- Joins a flat lever or eye to the two cheeks round it, at four pivots of a valve's linkage.
- Datum: the middle plane of the joint. The cheeks are 3 mm thick, 11.5 mm over their outsides, with 5 mm holes.
- Between them turns a bronze bush or roller with a 5 mm bore, at least 5 mm long.
- The housing's walls lie 12 mm either side of the datum.
- Load: up to 480 N across the pin, while the joint swings slowly.
- High vacuum, no lubricant, baked at 150 °C, 4,000 cycles between services. It must come out for service without damage.
- Four per valve, 1,600 a year.

Strength is easy: 480 N in double shear over a 4.94 mm pin is 12.5 MPa. Wear without grease is the problem. Against bronze I want a hard, smooth, rust-free surface, so the pin is 420 stainless, hardened to 50 HRC and ground on the shank. Pressure on a 5 mm bush is 480/(5 x 4.94) = 19 MPa.

A head 8 mm across and 1.5 mm thick stops it on one side. On the other, a groove 4 mm in diameter and 0.75 mm wide takes a standard retaining ring that pulls off for service. Between head and groove there is 11.7 mm, so the cheeks have 0.2 mm of play and never clamp the lever. Head and tail both stay well inside the housing.

All four joints share these widths, so one turned pin serves them all and 1,600 a year come from one set-up.

The model, in OpenSCAD:

```openscad
// Link pin. z = 0 is the underside of the head, on the outside of a cheek:
// the joint's middle plane is at z = 5.75, and the tail points up.

$fn = 96;

EDGE = 0.3;  // broken edges
PIN_D = 5;
FORK_T = 11.5;
RING_D = 4;
RING_GROOVE = 0.75;
PIN_GRIP = FORK_T + 0.2;
PIN_SHANK = PIN_D - 0.06;
// the bottom, then [diameter, top] of each step
PIN = [-1.5, [8, 0], [PIN_SHANK, PIN_GRIP], [RING_D, PIN_GRIP + RING_GROOVE], [PIN_SHANK, PIN_GRIP + 2.3]];

// The corners of a stepped round, its two ends chamfered by edge.
function outline(steps, edge) =
    let (
        last = len(steps) - 1,
        points = [
            for (i = [1 : last])
                let (d = steps[i][0], below = i == 1 ? steps[0] : steps[i - 1][1])
                    each [[d, below], [d, steps[i][1]]]
        ],
        n = len(points),
        bottom = points[0],
        top = points[n - 1]
    )
    [
        bottom - [2 * edge, 0],
        bottom + [0, edge],
        for (i = [1 : n - 2]) points[i],
        top - [0, edge],
        top - [2 * edge, 0]
    ];

module revolved(points) {
    rotate_extrude()
        polygon([for (p = points) [p[0] / 2, p[1]]]);
}

revolved([
    [0, PIN[0]],
    each outline(PIN, EDGE),
    [0, PIN[len(PIN) - 1][1]]
]);
```
